Close the bottom of a control cabinet, so that its cooling air comes only through the filter and no dropped screw falls out. Ten a year, indoors.

Positions are from the middle of the frame's bottom ring, x right, y back. The ring is 40 mm steel tube with its top at one level, round an opening 566 wide and 704 deep. Square 40 mm uprights rise at (±303, ±372). A cross tube at the same level runs along y = -138. On it stand three threaded inserts at x = 0 and ±250, with heads 10 mm wide and 1 mm high. The 36 mm deep foot of the controls plate must lie flat over these heads and your part. The frame's earth lead is attached at (150, 94), to an M4 x 10 stud welded on to your part. There is no load but its own weight and a dropped tool.

Nothing stands on this part except a foot that the cross tube supports, so 1 mm DC01 sheet is enough. That thickness also equals the height of the insert heads, and the foot lies flat on both. Three 16 mm holes leave 3 mm round each head.

The sheet is 590 x 728 mm, which laps 12 mm on to the ring on every side. That gives a seat to weld on and takes up the frame's error. The corners are notched to stay 2 mm clear of the uprights. This clearance leaves a hole 2 mm square at each corner of the opening: too small for an M3 screw, but air would get in there past the filter. So after coating, a bead of sealant is run along each of the four notches from above, which fills the hole. It is a flat laser-cut blank with no bends. It is welded in and powder coated together with the frame. The stud for the earth lead is welded on before that and masked, as powder on it would insulate the lug. It is a bought part with its own model, so the model here is the bare sheet.

The model, in build123d:

```python
"""Floor. Its underside, on the ring's top, is z = 0; the middle of the ring is at x = 0, y = -34."""

from collections import namedtuple
from functools import cache
from build123d import *

DOWN = (0, 0, -1)
ON = (Align.CENTER, Align.CENTER, Align.MIN)
PITCH = {3: 0.5, 4: 0.7, 5: 0.8, 6: 1, 8: 1.25, 12: 1.75}
DOWEL_DRILL, REAMER_ROOM = 5.8, 0.5  # the drill before either reamer, and how much deeper it goes
Row = namedtuple("Row", "kind d depth spots way through head sink")


def drilled(d, depth, spots, way=DOWN, through=True):
    return Row("drill", d, depth, spots, way, through, 0, 0)


def grid(xs, ys, zs):
    return [(x, y, z) for x in xs for y in ys for z in zs]


def pair(offset, middle=0):
    return (middle - offset, middle + offset)


def drill(*rows):
    """Cuts rows of holes in the part being built. A blind thread has three pitches of core hole under it."""
    for row in rows:
        with Locations(*[Plane(spot, z_dir=row.way) for spot in row.spots]):
            Cylinder(row.d / 2, row.depth, align=ON, mode=Mode.SUBTRACT)
            if row.head:
                Cylinder(row.head / 2, row.sink, align=ON, mode=Mode.SUBTRACT)
            if row.kind == "tap" and not row.through:
                Cylinder((row.d - PITCH[row.d]) / 2, row.depth + 3 * PITCH[row.d], align=ON, mode=Mode.SUBTRACT)
            if row.kind == "ream":  # the drill's point: at the end of a dowel's way, or under its blind hole
                radius, depth = (row.head / 2, row.sink) if row.through else (DOWEL_DRILL / 2, row.depth + REAMER_ROOM)
                Cylinder(radius, depth, align=ON, mode=Mode.SUBTRACT)
                with Locations((0, 0, depth)):
                    Cone(radius, 0, 0.6 * radius, align=ON, mode=Mode.SUBTRACT)


WIDTH = 650
DEPTH = 720
SKIN = 1  # cabinet sheet
NOSE_Y = -428  # outside of the cabinet's front, at the height of the floor
TUBE = 40
RIVET_HEAD = 1
TUBE_IN = TUBE / 2 + RIVET_HEAD  # from a panel to the middle of its tube
INSIDE_X, INSIDE_BACK, INSIDE_FRONT = WIDTH / 2 - SKIN, DEPTH / 2 - SKIN, NOSE_Y + SKIN  # of the panels
LEG_X, LEG_Y, STUB_Y = INSIDE_X - TUBE_IN, INSIDE_BACK - TUBE_IN, INSIDE_FRONT + TUBE_IN
CROSS_L, CROSS_SCREW_X = 2 * LEG_X - TUBE, (-250, 0, 250)
GEAR_Y = -152
GEAR_FOOT = 40
FLOOR_LAP = 12  # on the bottom ring


@cache
def make_floor():
    with BuildPart() as floor:
        with BuildSketch():
            with Locations((0, (STUB_Y + LEG_Y) / 2)):
                Rectangle(CROSS_L + 2 * FLOOR_LAP, LEG_Y - STUB_Y - TUBE + 2 * FLOOR_LAP)
            with Locations(*grid(pair(LEG_X), (STUB_Y, LEG_Y), [0])):
                Rectangle(TUBE + 4, TUBE + 4, mode=Mode.SUBTRACT)  # 2 clear of the upright; sealed after coating
        extrude(amount=SKIN)
        drill(drilled(16, SKIN, grid(CROSS_SCREW_X, [GEAR_Y - GEAR_FOOT / 2], [SKIN])))
    return floor.part


result = make_floor()
```
